- Connects the steel case of a plug-in busway unit to the duct's earth strip. It must touch before the phase contacts do and part after them.
- Datums: the duct's face, on which the unit's housing seats, and the outlet's centre line.
- Earth strip: its face looks inward, 70.5 mm from the centre. Its edge is 25 mm behind the duct's face.
- The phase contacts meet their bars 29 mm before the unit is seated.
- Housing: 1.5 mm steel with its outer face on the duct. A slot of 14.4 x 7.5 mm is centred 68 from the centre line, its short side across the duct. An M4 stud points into the housing, 78.5 from the centre line, and also takes the earth lead.
- Room inside the housing: from 64 to 84.5 mm off the centre line. Behind the duct's face a phase shroud begins at 61.
- Carries current only in a fault. Indoors, dry.
- 1,000 a year.

Earth has to lead, so the length of the tongue matters most. It reaches about 75.5 mm behind the duct's face and meets the strip some 41 mm before the unit seats, 12 mm ahead of the phases.

It is laser-cut from 1.5 mm brass, which conducts and springs in one piece, then bent, drilled and tinned.

- The tongue leans outward, so its crown would stand 0.7 mm past the strip's face. The strip pushes it back, which gives 3 x 110,000 x 3.9 x 0.7 / 65³ = about 3 N. That is light, so the fault path has to be tested.
- The last 11 mm turn inward, so that the tip passes the strip's edge instead of butting on it.
- The 16 mm foot lies against the inside of the housing, on the stud. One stud alone would let it turn. The tongue is 14 mm wide in the 14.4 mm slot, which stops that.
- Both bends have 3 mm inside radius.

The model, in CadQuery:

```python
"""Earth stab.

The origin is in the middle of the housing's slot, 68 mm from the outlet's centre line,
on the housing's inside face, 1.5 mm short of the duct's face.
z points into the duct, y toward the centre line.
"""

import cadquery as cq

SHEET = 1.5
M4_HOLE = 4.5
EARTH_W = 14
EARTH_STUD = -10.5
EARTH_PATH = [(-16, -SHEET / 2), (0, -SHEET / 2), (-2.5, 66), (2, 77)]


def bent(plane, path, t, width, radius):
    """A strip along its middle line, centred on the plane, with the given inside radius."""
    points = [cq.Vector(*p) for p in path]
    normals = [cq.Vector(0, 0, 1).cross((b - a).normalized()) for a, b in zip(points, points[1:])]
    # Half a thickness to the left of the middle line, mitred at the bends
    offsets = [
        (m + n) * (t / 2 / (1 + m.dot(n)))
        for m, n in zip(normals[:1] + normals, normals + normals[-1:])
    ]
    left = [p + o for p, o in zip(points, offsets)]
    right = [p - o for p, o in zip(points, offsets)]

    strip = (
        cq.Workplane(plane)
        .polyline([(p.x, p.y) for p in left + right[::-1]])
        .close()
        .extrude(width / 2, both=True)
    )

    frame = cq.Plane.named(plane)
    for i in range(1, len(points) - 1):
        turns_left = normals[i - 1].cross(normals[i]).z > 0
        inside, outside = (left[i], right[i]) if turns_left else (right[i], left[i])
        for corner, r in [(inside, radius), (outside, radius + t)]:
            place = frame.toWorldCoords((corner.x, corner.y)).toTuple()
            strip = strip.edges(cq.selectors.NearestToPointSelector(place)).fillet(r)
    return strip


def holes(plane, d, points, reach=4):
    """Pins that pierce a piece within reach of the plane."""
    return cq.Workplane(plane).pushPoints(points).circle(d / 2).extrude(reach, both=True)


part = bent("YZ", EARTH_PATH, SHEET, EARTH_W, 2 * SHEET)
part = part.cut(holes("XY", M4_HOLE, [(0, EARTH_STUD)]))

result = part
```
